Datum: the lower end of a welding gun's barrel.

- Closes the barrel from below and clamps the parts inside it with 2 kN, which takes about 15 N·m.
- Barrel: M37 × 1 inside thread, 8 mm long, relieved behind.
- It presses on a spacer, 35.8 mm outside and 31 mm inside, whose lower face is 6.5 mm up the barrel.
- A vibrating shaft of 25 mm runs through the middle and must not be touched.
- Cooling air from twenty 2.5 mm holes leaves through the same opening.
- The gun lifts out through a 40 mm bore, cap included.
- It is tightened from below, past the shaft.
- Quantity: 1,000 a year.

The cap must clamp the spacer and not the barrel's end. Its thread reaches 6.5 mm up the barrel while its head stays 0.5 mm below the edge, so all the force goes into the spacer.

The head is 39 mm across, which passes the 40 mm bore when the gun is lifted. Two holes of 3 mm in its lower face, 34 mm apart, take a pin spanner. At 15 N·m each pin carries about 440 N.

The bore is 29 mm. Round the 25 mm shaft it leaves a gap of 2 mm all round, or 170 mm² for the air, more than the 98 mm² of the holes above.

Free-cutting steel is used because it turns quickly and cleanly, and because its fine thread and pin holes stand repeated tightening. Strength does not call for it: the wall at the relief is 3.2 mm, and 2 kN on its 324 mm² makes only about 6 MPa. The cap is turned from tube, with a 2 mm relief under the head, and blackened.

CAD program (CadQuery, mm):

```python
"""Nose cap, thread upward. z = 0 is the upper face of its head, 0.5 mm below the barrel's lower end."""

import cadquery as cq

LEAD = 0.5
DRILL_POINT = 0.3
RELIEF = 2
SPANNER_D = 3
NOSE_THREAD = 37
NOSE_D, NOSE_HEAD, NOSE_L, NOSE_BORE, NOSE_ROOT, NOSE_PINS, NOSE_PIN_DEEP = 39, 4, 7, 29, 35.4, 34, 2.5


def half_section(*points):
    """The section of a turned piece, from (diameter, z) points."""
    return cq.Workplane("XZ").polyline([(d / 2, z) for d, z in points]).close()


def spanner_hole(deep):
    """A drilled hole for a pin spanner, down from z = 0."""
    return half_section(
        (0, 0), (SPANNER_D, 0), (SPANNER_D, -deep), (0, -deep - DRILL_POINT * SPANNER_D)
    ).revolve(360, (0, 0, 0), (0, 1, 0))


cap = half_section(
    (NOSE_BORE, -NOSE_HEAD), (NOSE_D - 2 * LEAD, -NOSE_HEAD), (NOSE_D, LEAD - NOSE_HEAD), (NOSE_D, 0), (NOSE_ROOT, 0), (NOSE_ROOT, RELIEF),
    (NOSE_THREAD, RELIEF), (NOSE_THREAD, NOSE_L - LEAD), (NOSE_THREAD - 2 * LEAD, NOSE_L), (NOSE_BORE, NOSE_L)
).revolve(360, (0, 0, 0), (0, 1, 0))

pin_hole = spanner_hole(NOSE_PIN_DEEP).rotate((0, 0, 0), (1, 0, 0), 180)
for x in (-NOSE_PINS / 2, NOSE_PINS / 2):
    cap = cap.cut(pin_hole.translate((x, 0, -NOSE_HEAD)))

result = cap
```
